Please design the cable support on the turning shoulder of a welding arm. Origin: the turning axis at the casting's top seat; x forward, y left, z up, in mm. The seat has two M6 threads at (−38, −68) and (14, −68).

Three bought clamps hold the cables, with bores at mid-height:
- motor harness, upright at (0, −30), clamp centred at z = 155;
- welding cable, upright at (−56, −70), clamp centred at z = 110;
- both together at (−70, −135), z = 22.5, heading forward and 60° to the right.

The first two clamps are 50 × 30 and 36 high, with two M6 screws 33 apart. The third is 67 × 30 and 37 high, with one M8. A motor's branch also needs tying near x = −78, z = 80. The shoulder casting begins at x = 44.

The cables flex at every move of the arm, amid spatter. Yearly need: 300.

The two upright cables settle the shape. With bores 18 mm above their feet, one clamp's foot lies at y = −48 and the other's at −52. A single 4 mm wall between them carries both, one on each face.

So this is one L of S235, laser-cut and bent once. The wall rises 170 mm, and its foot takes the two M6 bolts. From the foot a tongue runs out to the third clamp and ends in a 67 × 30 pad turned to the cables' heading. The rest of the foot is cut away there.

All clamp threads are tapped in the sheet, which saves nuts behind the wall. Two slots take the tie for the motor's branch. The front edge ends at x = 30, 14 mm from the casting. The upper rear corner is cut off at a slant. Edges are deburred before painting.

The part in CadQuery (millimetres):

```python
"""Turret bracket. Here z counts from 330 below the casting's top seat; x and y are as in the brief."""

import math
import cadquery as cq

CLEARANCE = {6: 6.6}  # ISO 273 medium up to M12

CLAMP_W = 30
THICK_CLAMP_SCREWS = [(-16.5, 0), (16.5, 0)]  # M6, DIN 3015-1, size 3
TWIN_CLAMP_ACROSS = 67  # DIN 3015-3, size 3D, with one M8 screw
BRACKET_T = 4
PIPE_BOSS_Z = 330
TURRET_BRACKET_Y, TURRET_BRACKET_TOP = -48, 500
PIPE_CLAMP_AT, J1_MOTOR_TIE = (0, TURRET_BRACKET_TOP - CLAMP_W / 2), (-78, 410)  # x, z
TURRET_CLAMP_AT = cq.Plane(
    origin=(-70, -135, PIPE_BOSS_Z + BRACKET_T),
    xDir=(math.cos(math.radians(-60)), math.sin(math.radians(-60)), 0),
    normal=(0, 0, 1),
)
ARCH_CLAMP_AT = (-56, 440)  # x, z
TURRET_BRACKET_BOLTS = [(-38, -68), (14, -68)]  # M6

y, top, end = TURRET_BRACKET_Y, TURRET_BRACKET_TOP, TURRET_CLAMP_AT.origin.y
t, r = BRACKET_T, BRACKET_T
floor = cq.Workplane("XY", origin=(0, 0, PIPE_BOSS_Z))
wall = cq.Workplane("XZ", origin=(0, y, 0))

# Bent sheet
bracket = (
    cq.Workplane("YZ", origin=(-95, 0, 0))
    .moveTo(end, PIPE_BOSS_Z)
    .lineTo(y - r - t, PIPE_BOSS_Z)
    .tangentArcPoint((r + t, r + t))
    .lineTo(y, top)
    .lineTo(y - t, top)
    .lineTo(y - t, PIPE_BOSS_Z + t + r)
    .tangentArcPoint((-r, -r))
    .lineTo(end, PIPE_BOSS_Z + t)
    .close()
    .extrude(30 + 95)
)

# The floor is narrower towards the turret clamp
bracket = bracket.cut(
    floor.moveTo(40, -79)
    .lineTo(-44 + 12, -79)
    .tangentArcPoint((-12, -12))
    .lineTo(-44, end)
    .lineTo(40, end)
    .close()
    .extrude(t)
)

# Foot of the turret clamp
bracket = bracket.union(
    cq.Workplane(TURRET_CLAMP_AT)
    .rect(CLAMP_W, TWIN_CLAMP_ACROSS)
    .extrude(-t)
    .edges("|Z")
    .fillet(2)
)

# Cable tie slots and the sloping corner of the wall
bracket = bracket.cut(wall.center(*J1_MOTOR_TIE).rarray(12, 1, 2, 1).rect(4, 8).extrude(10, both=True))
bracket = bracket.cut(wall.polyline([(-95, 420), (-66, top), (-95, top)]).close().extrude(10, both=True))

# Clearance holes
bracket = bracket.cut(floor.pushPoints(TURRET_BRACKET_BOLTS).circle(CLEARANCE[6] / 2).extrude(t))

# The threaded holes for clamps
for place in (PIPE_CLAMP_AT, ARCH_CLAMP_AT):
    bracket = bracket.cut(wall.center(*place).pushPoints(THICK_CLAMP_SCREWS).circle(6 / 2).extrude(t))
bracket = bracket.cut(cq.Workplane(TURRET_CLAMP_AT).circle(8 / 2).extrude(-t))

result = bracket
```
